Half of a hand-squeezed spring clamp that presses a glass funnel onto its base. Datum: the hinge axis; x towards the hand, z up, clamp closed.

- Hinge pin 5 mm. The mating lever's ears are 48 mm over their outer faces. The pin's retainers leave 54.6 mm in all.
- Glass axis at x = -44. The neck is 44 mm across and the flange 58 mm. The flange's back slopes 20° and is 10.5 mm up at 23.75 mm radius. Press there with 53 N, on both sides of the neck.
- The funnel widens from 26 mm up, to 75 mm across.
- A 3.5 mm spring wire lies crosswise at x = 17, its top 10.5 mm up, and pushes upward with up to 200 N.
- The other handle starts near x = 25, z = -17 and rises at 36°. The handles should meet after 24°.
- A hand squeezes with up to 70 N, 100 mm from the hinge.
- Wet bench, steam at 121 °C.
- 5,000 a year.

The lever needs a fork, two ears and a handle, all stiff for little weight. One pressing in 2.5 mm aluminium 5052-H32 gives all three. It is trimmed, pierced and anodised.

The ears stand 54 mm over their outer faces, so 0.5 mm stays free on each side of the mating ears. Their holes are 5.3 mm. The fork's 47.5 mm gap clears the neck by 1.75 mm a side. Past the glass axis it widens to 54 mm, so the bearing ends at that axis.

The handle rises at 63°, clear of the funnel. A turned-down rim would have to stretch round this knee, so the skirts stop before it. The knee is a plain bend of 6 mm radius across the full width. Squeezed with 70 N, 76 mm away, it carries 5,320 / 50 = 106 MPa, against a yield of about 190. Beyond the knee the handle narrows to 26 mm and gains rims 7.5 mm deep.

The model, in build123d:

```python
"""Upper lever."""

from math import cos, radians, sin, tan
from typing import NamedTuple
from build123d import *

EDGE_R, PLATE_Z = 5, 13
SHEET, PLAN_R = 2.5, 20
PIVOT_X = 44
FORK_TIP, FORK_W = -63, 66
FORK_GAP, PRONG_R, HANDLE_W = 47.5, 2, 26
MOUTH_W, MOUTH_L = 54, 7  # the fork widens past the glass's axis, so that its bearing ends there
HANDLE_DEPTH, RUN_OUT = 7.5, 10
HANG_D, HANG_FROM_END = 5, 14
EAR_W = 54
PIN_HOLE = 5.3


class Lever(NamedTuple):
    width: float  # over the ears
    flare: tuple  # x between which it narrows from the fork to the ears
    knee_x: float
    knee_r: float
    knee_depth: float  # of the rim there
    rim_from: float  # along the handle, where the rim has its full depth
    waist: tuple  # x between which it narrows to the handle
    rise: float  # of the handle, from the plate
    length: float  # of the handle
    end_r: float
    skirt: list  # its edge from the fork's tip round the ear: x, z, radius


UPPER = Lever(width=EAR_W, flare=(-28, -6), knee_x=25, knee_r=6, knee_depth=SHEET, rim_from=35, waist=(31, 47), rise=63, length=101, end_r=4,
              skirt=[(-58, 3, 2), (-26, 3, 20), (-4, -7.5, 10), (14, -6, 4), (17.5, PLATE_Z - SHEET, 4.5)])


def outline(points):
    """A face through corners (x, y), or (x, y, radius) where they are rounded."""
    with BuildSketch() as sketch:
        with BuildLine():
            Polyline([p[:2] for p in points], close=True)
        make_face()
        for x, y, radius in (p for p in points if len(p) == 3):
            fillet(sketch.vertices().sort_by_distance((x, y))[0], radius)
    return sketch.sketch


def on_handle(lever, along, depth=0):
    """The (x, z) of a point so far along the handle from the knee, and so deep under its outer face."""
    a = radians(lever.rise)
    return lever.knee_x + along * cos(a) + depth * sin(a), PLATE_Z + along * sin(a) - depth * cos(a)


def knee(lever, depth):
    """The knee's corner and radius, so deep under the outer face."""
    return lever.knee_x + depth * tan(radians(lever.rise / 2)), PLATE_Z - depth, lever.knee_r + (depth if lever.rise > 0 else -depth)


def lever_form(lever, inset):
    """The solid that a lever's sheet lies on: inset 0 gives its outside, SHEET its inside."""
    start, (end, end_z) = FORK_TIP - 5, on_handle(lever, lever.length + 15, inset)
    floor = min(end_z, 0) - 25
    side = [(start - 5, FORK_W / 2), (lever.flare[0], FORK_W / 2, PLAN_R), (lever.flare[1], lever.width / 2, PLAN_R),
            (lever.waist[0], lever.width / 2, PLAN_R), (lever.waist[1], HANDLE_W / 2, PLAN_R), (end + 5, HANDLE_W / 2)]
    with BuildPart() as form:
        with BuildSketch():
            add(outline(side + [(x, -y, *r) for x, y, *r in reversed(side)]))
            if inset:
                offset(amount=-inset)
        extrude(amount=2 * lever.length, both=True)
        with BuildSketch(Plane.XZ):
            add(outline([(start, floor), (start, PLATE_Z - inset), knee(lever, inset), (end, end_z), (end, floor)]))
        extrude(amount=FORK_W, both=True, mode=Mode.INTERSECT)
        back = form.faces().filter_by(lambda face: face.normal_at().Z > 0.1)
        fillet(back.edges().filter_by(lambda edge: abs(edge.center().Y) > 1), EDGE_R - inset)
    return form.part


def handle_plane(lever, from_end):
    """On the handle's outer face, so far from its end."""
    x, z = on_handle(lever, lever.length - from_end)
    return Plane(Pos(x, 0, z) * Rot(0, -lever.rise, 0))


def rim_edge(lever):
    """The edge of skirt and rim from the side, from the fork's tip to the handle's end."""
    return [(FORK_TIP, PLATE_Z - SHEET), *lever.skirt, knee(lever, lever.knee_depth), (*on_handle(lever, lever.rim_from, HANDLE_DEPTH), 30),
            (*on_handle(lever, lever.length - RUN_OUT, HANDLE_DEPTH), 30), on_handle(lever, lever.length, SHEET + 0.5)]


lever = UPPER

outside, inside = lever_form(lever, 0), lever_form(lever, SHEET)
tip = max(on_handle(lever, lever.length, depth)[0] for depth in (0, SHEET))
with BuildPart() as part:
    add(outside)
    add(inside, mode=Mode.SUBTRACT)
    # from the side: skirts, ears, pin hole, and the handle's rim running out at its end
    with BuildSketch(Plane.XZ):
        add(outline([(FORK_TIP, lever.length), *rim_edge(lever), on_handle(lever, lever.length, -SHEET)]))
        Circle(PIN_HOLE / 2, mode=Mode.SUBTRACT)
    extrude(amount=FORK_W, both=True, mode=Mode.INTERSECT)
    # from above: the fork round the glass, and the handle's rounded end
    with BuildSketch() as plan:
        with Locations((FORK_TIP, 0)):
            Rectangle(lever.waist[1] + PLAN_R - FORK_TIP, 2 * FORK_W, align=(Align.MIN, Align.CENTER))
            RectangleRounded(tip - FORK_TIP, HANDLE_W + 0.5, lever.end_r, align=(Align.MIN, Align.CENTER))
        with Locations((-PIVOT_X, 0)):
            Circle(FORK_GAP / 2, mode=Mode.SUBTRACT)
        mouth = [(-PIVOT_X, FORK_GAP / 2), (-PIVOT_X - MOUTH_L, MOUTH_W / 2), (FORK_TIP - 1, MOUTH_W / 2)]
        add(outline(mouth + [(x, -y) for x, y in reversed(mouth)]), mode=Mode.SUBTRACT)
        fillet(plan.vertices().filter_by(lambda corner: corner.X < 1 - PIVOT_X and abs(corner.Y) < FORK_W / 2), PRONG_R)
    extrude(amount=2 * lever.length, both=True, mode=Mode.INTERSECT)
    with Locations(handle_plane(lever, HANG_FROM_END)):
        Hole(HANG_D / 2, HANDLE_DEPTH)

result = part.part
```
